The top of a submersible's nose needs a buoyant cover, good for 600 bar, that also carries a charging socket and a strobe; two are built a year. With x from the nose's aft seam, y from the centreline and z from the flat top of the tow beam beneath, the skin starts 105 high to match the back, falls to the beam near x 280, and meets side pieces at y ±113. The beam has M8 threads at x 115, y ±74, and an opening 76 wide from x 28 to 198 for the socket's lead; both instruments have an 80 base and an M20 stem 42 long, the socket seated at x 50, z 80 facing up, the strobe at x 187, z 53, leaning 22° forward.

The cover must float at depth and follow a doubly curved nose, so it is milled from epoxy syntactic foam and painted. Its flat underside lies on the tow beam, and its sides stop 1 short of the seams.

Each instrument sits in a bed of 82, so its base is let into the skin. Under the seat 19 of foam remains, with a 21 hole for the stem. From below, a 44 well takes the nut. The stems are 42 long and end inside the block, so socket and strobe can be fitted on the bench and the cover laid flat on the beam afterwards. The socket's well opens over the beam's slot, where its lead goes down.

Two M8 bolts hold it. Their heads lie in 24 wells with 40 of foam beneath, and the 13 holes allow for shrinkage.

The part in FreeCAD (millimetres):

```python
"""Brow.

The finished solid has its x from the nose's aft seam and its z from the vehicle's thrust line, 265 below the top of the tow beam.
The seats, bolts and nose rows below count x from the vehicle's stern, which puts that seam at 2865.
"""

import math
import FreeCAD as App
import Part
from FreeCAD import Vector

HALF_BEAM, CROWN_Z = 300, 370
KEEL_Z = -255
CREASE_Y, CREASE_Z = 176, 160  # where the lobes meet
STRIP_Y = 113  # seam between the middle strip and the cheeks and shoulders
SEAM = 1  # the sides end so far short of their seams; the aft face lies on its own
NOSE_X = 2865
NOSE_ROWS = [(NOSE_X, HALF_BEAM, CROWN_Z, KEEL_Z, 0), (2915, 298, 369, -254, 0.03), (2962, 292, 364, -250, 0.11), (3008, 281, 355, -245, 0.3),
             (3054, 262, 340, -236, 0.55), (3096, 234, 316, -222, 0.8), (3131, 197, 283, -201, 0.95), (3156, 156, 243, -175, 1),
             (3174, 114, 192, -141, 1), (3185, 72, 130, -98, 1), (3190, 30, 58, -44, 1)]
NOSE_FULLNESS = (2.1, 3.2)  # above and below the thrust line; 2 is an ellipse
TOW_Z = (235, 265)
BOLT_WELL, BOLT_HOLE, BOLT_GRIP = 24, 13, 40  # the foam bolts have room for the blocks to shrink 0.7% at depth
BROW_BOLTS = ((2980, 74), (2980, -74))
STEM_D = 20
NUT_WELL = 44
GRIP = 19
UP = Vector(0, 0, 1)


def heading(bearing, rise):
    """The unit vector so many degrees to port of ahead, and so many above the level."""
    b, r = math.radians(bearing), math.radians(rise)
    return Vector(math.cos(r) * math.cos(b), math.cos(r) * math.sin(b), math.sin(r))


# at, way, d, grip
SEATS = {
    "socket": (Vector(2915, 0, 345), UP, 82, GRIP),
    "strobe": (Vector(3052, 0, 318), heading(0, 68), 82, GRIP),
}


def recess(at, way, d, run=700):
    """A round recess, given in the vehicle's coordinates."""
    return Part.makeCylinder(d / 2, run, at - Vector(NOSE_X, 0, 0), way)


def bed(name):
    """The bed of an instrument, the hole for its stem, and the well for its nut and cable."""
    at, way, d, grip = SEATS[name]
    back = at - way * grip
    return [recess(at, way, d), recess(back - way, way, STEM_D + 1, grip + 2), recess(back, way * -1, NUT_WELL)]


def lobe_radius(half_chord, rise):
    return (half_chord ** 2 + rise ** 2) / (2 * rise)


def lobed_points(ease=20):
    """Points round the port half of the hull, from keel to crown; they keep ease away from the creases, which are rounded."""
    def arc(y, z, r, start, end, steps):
        return [(y + r * math.cos(start + (end - start) * k / steps), z + r * math.sin(start + (end - start) * k / steps)) for k in range(steps + 1)]

    flank, belly = lobe_radius(CREASE_Z, HALF_BEAM - CREASE_Y), lobe_radius(CREASE_Y, -KEEL_Z - CREASE_Z)
    flank_end, belly_end = math.asin(CREASE_Z / flank) - ease / flank, math.asin(CREASE_Y / belly) - ease / belly
    return (arc(0, KEEL_Z + belly, belly, -math.pi / 2, belly_end - math.pi / 2, 6) + arc(HALF_BEAM - flank, 0, flank, -flank_end, flank_end, 12)
            + arc(0, CROWN_Z - CREASE_Y, CREASE_Y, 0, math.pi / 2, 9))


def loop(points):
    curve = Part.BSplineCurve()
    curve.interpolate(Points=points, PeriodicFlag=True, Parameters=[float(k) for k in range(len(points) + 1)])
    return Part.Wire([curve.toShape()])


def nose_station(x, half, top, bottom, fade):
    points = []
    for y, z in lobed_points():
        u, v, n = y / HALF_BEAM, z / (CROWN_Z if z > 0 else -KEEL_Z), NOSE_FULLNESS[z < 0]
        swell = 1 + fade * ((abs(u) ** n + abs(v) ** n) ** (-1 / n) - 1)
        points.append(Vector(x - NOSE_X, u * swell * half, v * swell * (top if z > 0 else -bottom)))
    return loop(points + [Vector(p.x, -p.y, p.z) for p in points[-2:0:-1]])


def nose_skin():
    return Part.makeLoft([nose_station(*row) for row in NOSE_ROWS], True, False, False, 8)


def nose_slice(y, z):
    """The part of the nose between two widths and two heights."""
    return nose_skin().common(Part.makeBox(400, y[1] - y[0], z[1] - z[0], Vector(0, y[0], z[0])))


def bolt_through(foot, way, grip):
    """A bolt whose hole leaves the block at foot. Its head lies down a well."""
    return [recess(foot + way * grip, way, BOLT_WELL), recess(foot - way, way, BOLT_HOLE, grip + 2)]


def brow():
    z = TOW_Z[1]
    recesses = bed("socket") + bed("strobe")
    for x, y in BROW_BOLTS:
        recesses += bolt_through(Vector(x, y, z), UP, BOLT_GRIP)
    part = nose_slice((SEAM - STRIP_Y, STRIP_Y - SEAM), (z, 400))
    for r in recesses:
        part = part.cut(r)
    return part


result = brow()
Part.show(result)
```
